- Seat for a three-phase mains choke on a filter board. It carries the ring core, keeps the windings apart at 460 V and guides their wires into the board.
- Datum: the choke's axis on the board's face.
- Core: ring of 40 bore, 60 outside, 20 high.
- Windings: three, centred at 90, 210 and 330°, each spanning 85°. They fill radius 16 to 34 and stand 5.5 beyond the core, above and below.
- Wire ends: 2.6 thick, at radius 32. Each winding has three at 33° to either side of its middle, spaced 6.5°.
- Hold-down: an M4 screw on the axis draws a springy spider onto the core's top. The spider should yield 0.2 at its middle, then stop. Its pips, 2 thick, stand in pairs 4 apart at radius 11, at 30, 150 and 270°, and reach 2 down; they need something to straddle.
- Capacitors stand 37 from the axis.
- Yearly number: 20,000.

The base touches three mains phases and warm copper, so it is injection moulded in flame-retardant, glass-filled PBT.

- **Disc:** 72 across and 2.5 thick. It lies under the whole coil and stays 1 clear of the capacitors.
- **Saddles:** three narrow ribs carry the core 5.5 above the disc, between the windings. That is just the height the windings need beneath the core.
- **Barriers:** the same ribs rise inside the ring's eye as walls 2 thick at the foot, one between each pair of phases. The spider's pips straddle them.
- **Hub:** the walls meet in a 10 hub round the screw. It ends 0.2 below the core's top, so the spider bends by that much and then bottoms. The rest of the screw's force goes through the hub and not the core.
- **Wire holes:** 18 of 2.8 line up the stiff 2.6 wires, so that they enter the board together.
- **Tool:** all features draw along the axis, without slides.

The model, in build123d:

```python
"""Choke base."""

from math import cos, radians, sin
from build123d import *

THIN = 2
DRAFT = 0.5
CLOSE = 0.1
PLAY = 0.2
ROOT_R = 0.8
M4_HOLE = 4.5
M4_BOSS = 10
RING = (20, 30)
RING_H = 20
BUILD = 4
CHOKE_BASE = 2.5
CHOKE_BASE_R = 36
WIRE_BEND, SADDLE_R, CHOKE_PHASES = 1.5, 31, (90, 210, 330)
RING_SEAT = CHOKE_BASE + BUILD + WIRE_BEND
CHOKE_WIRE, CHOKE_STRANDS, TAIL_R, TAIL_TURN, STRAND_TURN = 2.6, 3, RING[1] + BUILD / 2, 33, 6.5  # the wires' own ends go through base and board
TAILS = [end + STRAND_TURN * (k - CHOKE_STRANDS // 2) for end in (-TAIL_TURN, TAIL_TURN) for k in range(CHOKE_STRANDS)]
CHOKE_PINS = CHOKE_WIRE + CLOSE, [(TAIL_R * cos(radians(a + b)), TAIL_R * sin(radians(a + b))) for a in CHOKE_PHASES for b in TAILS]
CUT = Mode.SUBTRACT


def about(middle, size):
    return middle - size / 2, middle + size / 2


def pegs(places, diameter, zs, draft=0, mode=Mode.ADD):
    """Circles sketched at zs[0] and extruded to zs[1], narrowing by the draft."""
    with BuildSketch(Plane.XY.offset(zs[0])) as plan:
        with Locations(*places):
            Circle(diameter / 2)
    return extrude(plan.sketch, zs[1] - zs[0], taper=draft, mode=mode)


def holes(places, diameter, zs, draft=0):
    return pegs(places, diameter, zs, draft, CUT)


def round_root(part, z, radius=ROOT_R):
    """Blends the ribs or bosses that were added last into the face at z that they stand on."""
    fillet(part.edges(Select.LAST).filter_by_position(Axis.Z, *about(z, PLAY / 2)), radius)


with BuildPart() as part:
    pegs([(0, 0)], 2 * CHOKE_BASE_R, (0, CHOKE_BASE), DRAFT)
    # a hub for the screw and phase barriers in the ring's eye, and saddles under it
    with BuildSketch(Plane.XY.offset(CHOKE_BASE)) as star:
        with PolarLocations(SADDLE_R / 2, len(CHOKE_PHASES), CHOKE_PHASES[0] + 180):
            Rectangle(SADDLE_R, THIN)
        Circle(M4_BOSS / 2)
        fillet(star.vertices(), ROOT_R)
    extrude(amount=RING_SEAT + RING_H - PLAY - CHOKE_BASE, taper=DRAFT)
    round_root(part, CHOKE_BASE)
    with BuildSketch(Plane.XY.offset(RING_SEAT)):
        with PolarLocations(RING[0] - PLAY, len(CHOKE_PHASES), CHOKE_PHASES[0] + 180):
            Rectangle(SADDLE_R, 2 * THIN, align=(Align.MIN, Align.CENTER))
    extrude(amount=BUILD + RING_H, taper=-DRAFT, mode=CUT)
    holes(CHOKE_PINS[1], CHOKE_WIRE + PLAY, (0, CHOKE_BASE))
    holes([(0, 0)], M4_HOLE, (0, RING_SEAT + RING_H), -DRAFT)

result = part.part
```
